- Joins two toothed discs to the drive shaft of a rubber-tracked robot.
- Datum: the face of the shaft's 60 mm collar, measured outward. The shaft is 45 mm, carries a 14 × 9 × 56 mm parallel key from 2 to 58 mm, and ends at 60 mm. A 62 mm washer bolted to its end must clamp the hub.
- The track's middle lies at 26 mm. Its guide lugs, 14 mm wide at the foot, pass between the discs and need 5 mm free on each side. Their tips come within 117 mm of the axis.
- Each disc is 12 mm thick with a 70.3 mm bore and six 9 mm holes on a 92 mm circle. Its M8 × 20 screws go in from outside.
- Torque: 230 N m steady, 460 N m peak, in both directions.
- Wet grit; 200 a year.

The hub must be longer than the shaft's end, or the washer would clamp the shaft and leave the hub loose. At 62 mm it stands 2 mm proud.

The lugs fix the space between the discs: 14 + 2 × 5 = 24 mm. A flange of that thickness, centred on the track, spaces the discs and takes their screws. It is 112 mm across, far inside the lug tips. Turned seats of 70 mm on both sides centre the discs, so the screws only clamp, and friction under that clamping carries the torque. The six M8 threads run right through, and each screw uses 8 mm from its own side.

At peak torque the key pushes with 460 / 0.0225 = 20.4 kN. It bears on about 3.5 × 42 mm of the hub, which is 139 MPa. C45 carries that in both directions; the keyway is broached the full length.

The part in CadQuery (millimetres):

```python
"""Sprocket hub. z points outward from the hull's side; the face of the shaft's collar, the brief's datum, is at z = 74 (HUB_FROM)."""

import cadquery as cq

HULL_Y = 250  # half the width
TRACK_Y = 350
OVERHANG = TRACK_Y - HULL_Y
DISC_GAP = 24
DISC_BORE = 70
DISC_PCD = 92
SHAFT_D = 45
HUB_FROM = 74
HUB_TO = 136
KEY_OUT = (14, 9, 56, 104)


def lathe_section(*corners):
    """The half section of a round piece, from its corners (diameter, z) or (diameter, z, chamfer)."""
    points, ring = [], [cq.Vector(c[0] / 2, c[1]) for c in corners]
    for k, (corner, here) in enumerate(zip(corners, ring)):
        beside = (ring[k - 1], ring[(k + 1) % len(ring)])
        points += [here + (p - here).normalized() * corner[2] for p in beside] if len(corner) > 2 else [here]
    return cq.Workplane("XZ").polyline(points).close()


inner, outer, bore = OVERHANG - DISC_GAP / 2, OVERHANG + DISC_GAP / 2, SHAFT_D
hub = lathe_section(
    (bore, HUB_FROM, 1),
    (DISC_BORE, HUB_FROM, 1),
    (DISC_BORE, inner),
    (112, inner, 1),
    (112, outer, 1),
    (DISC_BORE, outer),
    (DISC_BORE, HUB_TO, 1),
    (bore, HUB_TO, 1),
).revolve(360, (0, 0, 0), (0, 1, 0))

keyway = cq.Workplane("XY", origin=(0, 0, HUB_FROM)).box(
    SHAFT_D / 2 + 3.8, KEY_OUT[0], HUB_TO - HUB_FROM, centered=(False, True, False)
)
holes = cq.Workplane("XY").polarArray(DISC_PCD / 2, 0, 360, 6).circle(8 / 2).extrude(HUB_TO)

result = hub.cut(keyway).cut(holes)
```
